Camera leads run through the hollow shafts of two small gimbal motors, and each motor is screwed to a 2 mm aluminium sheet. Where the leads leave the sheet, its edge could cut them. This piece protects them; there are two in each aircraft, so 120 a year. The hole in the sheet is 7 mm, on the motor's axis, and the shaft's bore behind it is 6 mm. Four screw heads, 4.7 mm across, stand on the same side as the leads' exit, on a 16 mm circle. At most two leads pass, 1.5 and 1.4 mm thick. They twist and rub as the camera moves, up to 100° in tilt. There is no other load, and the place is dry.

Leads that twist need a smooth, rounded edge and some room. The bore is 5 mm, 1.7 times the two leads side by side, and narrower than the shaft's 6 mm, so they touch the bush before the metal. Its outer edge is rounded by 0.8 mm, where they bend away.

The barrel is 6.6 mm across for an easy fit with glue in the 7 mm hole, which leaves a wall of 0.8 mm. It is 1.8 mm long in the 2 mm sheet, so it never stands on the motor and the flange always seats.

The flange is 10 mm across and 1 mm thick. It covers the hole's edge and clears the screw heads by 0.65 mm. PA12 is tough and, once smooth, kind to cable jackets, and such small pieces fill gaps between others in the powder bed. They come out of it grainy, which would chafe leads that rub, so the bushes must be smoothed with solvent vapour, which also reaches the bore, before they are glued in.

The part in FreeCAD (millimetres):

```python
"""Lead bush. Its flange lies on the sheet at z = 0, and its barrel points down into the hole."""

import FreeCAD as App
import Part
from FreeCAD import Vector

LEAD_BUSH_HOLE, LEAD_BUSH_BORE, LEAD_BUSH_PLAY, LEAD_BUSH_FLANGE = 7, 5, 0.2, (10, 1)
PLATE_T = 2
sheet = PLATE_T

flange_d, flange_t = LEAD_BUSH_FLANGE
barrel_h = sheet - LEAD_BUSH_PLAY
bush = Part.makeCylinder(flange_d / 2, flange_t)
bush = bush.fuse(Part.makeCylinder(LEAD_BUSH_HOLE / 2 - LEAD_BUSH_PLAY, barrel_h, Vector(0, 0, -barrel_h)))
bush = bush.cut(Part.makeCylinder(LEAD_BUSH_BORE / 2, 2 * sheet, Vector(0, 0, -sheet))).removeSplitter()

# the bore's upper rim
rim = [
    e
    for e in bush.Edges
    if isinstance(e.Curve, Part.Circle)
    and abs(e.Curve.Center.z - flange_t) < 1e-6
    and abs(e.Curve.Radius - LEAD_BUSH_BORE / 2) < 1e-6
]
bush = bush.makeFillet(0.8 * flange_t, rim)

result = bush
Part.show(result)
```
